- Last pinion of a toy robot's drive, on the lower end of an upright 2 mm steel spindle that is knurled there.
- It drives a crown wheel on a level axle, whose centre lies 3.1 mm below the spindle's end. Ratio 1.8 to 1.
- Crown wheel: acetal, 18 teeth, module 0.6, 20° pressure angle. The roots of its teeth lie 3.9 mm from the spindle's axis. The teeth cover a band from 2.3 to 3.6 mm above the spindle's end.
- A fixed roof lies 4.9 mm above that end. Nothing may reach below it, as the axle passes there.
- Worst torque 22 N mm, when a slip clutch gives way; speed about 280 rpm.
- It goes on last, from below, and must never turn on the spindle.
- Yearly need: 100,000.

A ratio of 1.8 against 18 teeth gives 10 teeth. At module 0.6 the pitch radius is 3 mm, so the clutch's 22 N mm puts 7.3 N on a tooth, over a band only 1.3 mm wide. The same torque must pass through a press fit on a 2 mm shaft. A plastic hub this small could creep and work loose, so I choose free-cutting brass, turned from 8 mm bar and hobbed.

Ten standard teeth would be undercut at the root. A profile shift of 0.4 module avoids nearly all of that. The tips are trimmed slightly, to 7.56 mm across, and clear the crown's roots by 0.12 mm.

The bore is 1.95 mm, a press fit on the knurl, with 1.5 mm of brass between it and the tooth roots. The length of 4.5 mm is far more than the mesh needs. It gives the press fit its grip and still leaves 0.4 mm under the roof.

The model, in CadQuery:

```python
"""Turret pinion."""

import math
import cadquery as cq

MODULE, TEETH, SHIFT, TRIM = 0.6, 10, 0.4, 0.1  # shift, and trim of the tips, in modules
PRESSURE_ANGLE = 20
BACKLASH = 0.04
PINION_L, PINION_BORE = 4.5, 1.95

pitch_r = MODULE * TEETH / 2
tip_r = pitch_r + MODULE * (1 + SHIFT - TRIM)
root_r = pitch_r - MODULE * (1.25 - SHIFT)
base_r = pitch_r * math.cos(math.radians(PRESSURE_ANGLE))


def involute(angle):
    return math.tan(angle) - angle


def half_tooth(r):
    """Half the angle that a tooth takes up at radius r."""
    alpha = math.radians(PRESSURE_ANGLE)
    thick = MODULE * (math.pi / 2 + 2 * SHIFT * math.tan(alpha)) - BACKLASH
    return thick / (2 * pitch_r) + involute(alpha) - involute(math.acos(min(base_r / r, 1)))


def polar(r, angle):
    return (r * math.cos(angle), r * math.sin(angle))


def teeth():
    """A spur gear's outline, with a tooth on +X."""
    pitch = 2 * math.pi / TEETH
    outline = cq.Workplane("XY").moveTo(*polar(root_r, half_tooth(root_r) - pitch))
    for k in range(TEETH):
        rise, fall = (
            [polar(r, k * pitch + side * half_tooth(r)) for r in (root_r, base_r, (base_r + tip_r) / 2, tip_r)]
            for side in (-1, 1)
        )
        outline = (
            outline.lineTo(*rise[0])
            .lineTo(*rise[1])
            .threePointArc(rise[2], rise[3])
            .lineTo(*fall[3])
            .threePointArc(fall[2], fall[1])
            .lineTo(*fall[0])
        )
    return outline.close()


pinion = teeth().extrude(PINION_L).faces(">Z").workplane(origin=(0, 0, PINION_L)).hole(PINION_BORE)

result = pinion
```
